This closes the filling hole on top of a coolant tank. It is taken off by hand at every top-up.

- The neck has a plain 30 mm bore, over 50 mm deep, with a 0.7 mm chamfer at its mouth. Its flat top is 54 mm across.
- Splashes from below must stay in, but air has to pass slowly as the level changes.
- It should come out with one hand, at no more than about 30 N, even when pulled crooked, and without turning.
- No more than 8 mm may stand above the neck.
- Water-glycol, -15 to 35 °C.
- Yearly need: 2,000.

A push-in plug with an O-ring needs no thread and no turning. The plug is 29.2 mm across in the 30 mm bore. That 0.4 mm a side lets it tilt when someone pulls at one edge. It reaches 12 mm down, with a tapered tip to find the hole.

The groove is 2.8 mm wide with its floor 1.75 mm from the bore. A 2 mm cord is squeezed 12 %, light enough for a hand pull; the force still has to be measured. A 1.5 mm hole through the middle lets air pass.

The head is 54 mm across to match the neck and 4 mm thick. Its lower edge is chamfered 1 mm, which leaves a groove for fingernails.

Acetal slides well and stands glycol. All of it is round about one axis, so it comes off a lathe without a mould.

CAD program (OpenSCAD, mm):

```openscad
// Filler cap.

$fn = 96;

CAP_D = 54;
CAP_T = 4;
CAP_R = 1;
FILL_BORE = 30;
PLUG_L = 12;
GROOVE_W = 2.8;
CAP_FIT = [0.4, 1.75];  // play and groove: the cap may tilt, and its O-ring is squeezed 12 %
VENT_HOLE = 1.5;

eps = 0.01;

// The outline of a plug for that bore, from its tapered tip up, with an O-ring groove.
function spigot(bore, length, play, depth) =
    let (r = bore / 2 - play, root = bore / 2 - depth, groove = 5 - length)
    [
        [r - 0.8, -length],
        [r, 3 - length],
        [r, groove - GROOVE_W / 2],
        [root, groove - GROOVE_W / 2],
        [root, groove + GROOVE_W / 2],
        [r, groove + GROOVE_W / 2],
        [r, 0]
    ];

// A quarter circle of radius r about (x, y), from +x round to +y.
function quarter(x, y, r) =
    [for (i = [0 : $fn / 4]) let (a = i * 360 / $fn) [x + r * cos(a), y + r * sin(a)]];

r = CAP_D / 2;

module cap() {
    difference() {
        rotate_extrude()
            polygon(concat(
                [[0, -PLUG_L]],
                spigot(FILL_BORE, PLUG_L, CAP_FIT[0], CAP_FIT[1]),
                [[r - CAP_R, 0], [r, CAP_R]],
                quarter(r - CAP_R, CAP_T - CAP_R, CAP_R),
                [[0, CAP_T]]
            ));
        translate([0, 0, -PLUG_L - eps])
            cylinder(d = VENT_HOLE, h = PLUG_L + CAP_T + 2 * eps);
    }
}

cap();
```
